Under the console of a walker, a battery 150 wide, 120 long and 80 mm high is changed by hand from below, and must not drop when its cover is loosened. Take the battery's centre as zero, x to the user's left and y to the rear. The console's floor has an opening 151 x 121 mm, with a notch at its front right corner that runs out to x = -135.5. The battery's underside has to sit 18 mm below the floor's underside, pressed up against a foam pad. Fixed in the floor are two M5 nuts at x = ±92, y = 16, and four headed studs at x = ±92, y = -16 and 38. Each stud has a 5.4 mm neck, an 8.8 mm head and 2.4 mm between floor and head. The battery weighs 2.5 kg; 150 walkers are built a year.

The studs settle the sheet: 2 mm steel leaves 0.4 mm of play under their heads. It is laser-cut and folded to a hat section, whose 18 mm deep trough carries the battery between two flanges.

Each stud gets a keyhole, a 5.8 mm slot with a 9.6 mm hole 12 mm behind its seat. With both thumb screws out, the door still hangs on four heads until a hand slides it 12 mm forward. That only works because the trough is open at front and rear, so it can move under a battery that stays where it is. The trough is 154 mm wide inside, 2 mm clear on each side.

The left flange ends at 104 mm, just past its fixings. The right one runs on to 140 mm to cover the notch. Plain 5.5 mm holes take the thumb screws, and powder coating finishes the sheet.

The part in CadQuery (millimetres):

```python
"""Battery door. With its thumb screws out it still hangs on four studs, and keeps the battery until a hand slides it forward.

Drawn in the walker's place: the battery's centre is at x = 0, y = 222, and the underside of the console's floor at z = 1080.
"""

import cadquery as cq

RAIL_Z = 1130
SMALL_TUBE = 32
TABLE_Z = RAIL_Z + SMALL_TUBE / 2
CONSOLE_FLOOR = 1080
TRAY = 2
BATTERY = (150, 120, 80)
BATTERY_Y = 222
BATTERY_GAP = 4
DOOR_ENDS, DOOR_SCREW_X, DOOR_SCREW_Y, DOOR_STUDS_Y, DOOR_SLIDE = (-140, 104), 92, 238, (206, 260), 12
DOOR_STUD = 5.4
DOOR_STUD_HEAD = 8.8
DOOR_PLAY = 0.4
DOOR_Z = TABLE_Z - BATTERY_GAP - BATTERY[2]
CLEAR = {3: 3.4, 4: 4.5, 5: 5.5, 6: 6.6, 8: 9}  # ISO 273 medium
SIDES = (1, -1)

DOOR_SCREWS, DOOR_STUDS = [[(side * DOOR_SCREW_X, y) for side in SIDES for y in rows] for rows in ([DOOR_SCREW_Y], DOOR_STUDS_Y)]
HAT_INSIDE = BATTERY[0] / 2 + 3 - TRAY / 2
HAT_OUTSIDE = HAT_INSIDE + TRAY
DOOR_SECTION = [
    (DOOR_ENDS[1], CONSOLE_FLOOR),
    (HAT_INSIDE, CONSOLE_FLOOR),
    (HAT_INSIDE, DOOR_Z),
    (-HAT_INSIDE, DOOR_Z),
    (-HAT_INSIDE, CONSOLE_FLOOR),
    (DOOR_ENDS[0], CONSOLE_FLOOR),
    (DOOR_ENDS[0], CONSOLE_FLOOR - TRAY),
    (-HAT_OUTSIDE, CONSOLE_FLOOR - TRAY),
    (-HAT_OUTSIDE, DOOR_Z - TRAY),
    (HAT_OUTSIDE, DOOR_Z - TRAY),
    (HAT_OUTSIDE, CONSOLE_FLOOR - TRAY),
    (DOOR_ENDS[1], CONSOLE_FLOOR - TRAY),
]


def bends(*heights):
    """Picks the hat's corner edges at these heights."""
    return lambda e: abs(e.Center().x) < HAT_OUTSIDE + 0.1 and any(abs(e.Center().z - z) < 0.1 for z in heights)


door = (
    cq.Workplane("XZ", origin=(0, BATTERY_Y, 0))
    .polyline(DOOR_SECTION)
    .close()
    .extrude(BATTERY[1] / 2, both=True)
)
# the bends: inside radius TRAY, outside radius one thickness more
door = door.edges("|Y").filter(bends(CONSOLE_FLOOR, DOOR_Z - TRAY)).fillet(2 * TRAY)
door = door.edges("|Y").filter(bends(CONSOLE_FLOOR - TRAY, DOOR_Z)).fillet(TRAY)

# screw holes, and keyholes for the studs
door = (
    door.copyWorkplane(cq.Workplane("XY", origin=(0, 0, CONSOLE_FLOOR)))
    .pushPoints(DOOR_SCREWS)
    .hole(CLEAR[5], TRAY)
    .pushPoints([(x, y + DOOR_SLIDE / 2) for x, y in DOOR_STUDS])
    .slot2D(DOOR_SLIDE + DOOR_STUD + DOOR_PLAY, DOOR_STUD + DOOR_PLAY, 90)
    .cutBlind(-TRAY)
    .pushPoints([(x, y + DOOR_SLIDE) for x, y in DOOR_STUDS])
    .circle(DOOR_STUD_HEAD / 2 + DOOR_PLAY)
    .cutBlind(-TRAY)
)

result = door
```
